- Two of these sit on one shaft, one each side of a transfer switch's mid-plane. Each drives a flat slide, 3 mm thick, through a roller.
- Shaft: 10 mm square bar, flats level and upright in the off position. Seen from the front, the arms then point to 135° and 225°. One part should serve both sides.
- Datum: the mid-plane. Each crank has the space from there to its slide, 14 mm away, except where a post of the case stands upright on the mid-plane. Beside the cranks the post is up to 11 mm across, and its axis is 18 mm to the right of the shaft's.
- The roller turns on a 5 mm pin, 28 mm from the shaft's axis.
- The shaft works through 90° each way. If forced on, it must stop at 97°, against a fixed 12 mm pin. That pin's axis is 24 mm from the shaft's, opposite the front crank's arm, and its end, which has a 0.4 mm chamfer, is 7 mm from the mid-plane.
- Worst load: 21.8 N m with a welded contact, or 780 N at the roller's pin. On the stop: 15.8 N m / 24 mm = 660 N.
- 24,000 a year.

A square hole, a hub and a fan-shaped plate in two levels suit pressing and sintering, which forms them together. Only the hole for the roller's pin is pressed small and reamed, because the pin is a press fit.

- **Levels:** the hub is 7 mm long and the plate 6 mm thick. The outer face lies 13 mm from the mid-plane, 1 mm short of the slide. The inner face of the plate, at 7 mm, clears the case's post by 1.5 mm.
- **Bore:** 10.1 mm square, with a corner pointing along the arm. The crank is symmetrical about its arm, so the same piece turned over gives the second direction.
- **Fan:** of 28 mm radius. Its two edges are set 6 mm off centre, the stop pin's radius, and lean 7°, so either one meets the pin at 97°.
- **Pin's eye:** 11 mm across. The roller's pin bears on it with 780 N / (5 x 6) = 26 MPa on average. The slide's middle is 2.5 mm outside the plate, 5.5 mm from the middle of the hole, so the pin also tilts: 26 x (1 + 6 x 5.5 / 6) = 169 MPa at the hole's outer edge. Common sintered copper steel yields at about 300 MPa, so the eye holds.

The stop pin meets 5.6 mm of the plate's 6 mm; the chamfer on its end takes the rest.

CAD program (FreeCAD, mm):

```python
"""Crank. Buffer and springs end the throw. The edges of its fan meet the stop pin only if the shaft is forced on past 90 degrees.

The mid-plane is z = 0, and the arm lies along +x."""

import math

import FreeCAD as App
import Part
from FreeCAD import Vector

OVERSWING = 7
SQUARE_BORE = 10.1
SQUARE_R = 0.5
SHOULDER = 20.5
CRANK_R, CRANK_ANGLE, CRANK_LENGTH, CRANK_T, CRANK_W, CRANK_FAN = 28, 135, 13, 6, 11, 56
CRANK_PIN = 5
STOP_D = 12

Z = Vector(0, 0, 1)


def upright(shape):
    return [e for e in shape.Edges if e.BoundBox.ZLength > 1]


def polar(r, angle):
    return Vector(r * math.cos(angle), r * math.sin(angle), arm)


def fan_edge(r):
    """The angle at which the fan's upper edge is r from the shaft's axis."""
    return math.acos(STOP_D / 2 / r) - math.radians(OVERSWING)


arm = CRANK_LENGTH - CRANK_T
hub_r = (SHOULDER + 3) / 2
fan_r = CRANK_FAN / 2

# Half angles, seen from the shaft, of the pin's boss, the fan and the hub's end of the fan
boss = 2 * math.asin(CRANK_W / 4 / CRANK_R)
tip = fan_edge(fan_r)
root = fan_edge(hub_r)
middle = (boss + tip) / 2

profile = Part.Wire([
    Part.Arc(polar(fan_r, -boss), Vector(CRANK_R + CRANK_W / 2, 0, arm), polar(fan_r, boss)).toShape(),
    Part.Arc(polar(fan_r, boss), polar(fan_r, middle), polar(fan_r, tip)).toShape(),
    Part.LineSegment(polar(fan_r, tip), polar(hub_r, root)).toShape(),
    Part.Arc(polar(hub_r, root), Vector(-hub_r, 0, arm), polar(hub_r, -root)).toShape(),
    Part.LineSegment(polar(hub_r, -root), polar(fan_r, -tip)).toShape(),
    Part.Arc(polar(fan_r, -tip), polar(fan_r, -middle), polar(fan_r, -boss)).toShape(),
])
crank = Part.Face(profile).extrude(Vector(0, 0, CRANK_T))
crank = crank.makeFillet(1, upright(crank))
crank = crank.fuse(Part.makeCylinder(SHOULDER / 2, arm)).removeSplitter()

bore = Part.makeBox(SQUARE_BORE, SQUARE_BORE, CRANK_LENGTH, Vector(-SQUARE_BORE / 2, -SQUARE_BORE / 2, 0))
bore = bore.makeFillet(SQUARE_R, upright(bore))
crank = crank.cut(bore.rotated(Vector(0, 0, 0), Z, -CRANK_ANGLE))
crank = crank.cut(Part.makeCylinder(CRANK_PIN / 2, CRANK_T, Vector(CRANK_R, 0, arm)))

result = crank
Part.show(result)
```
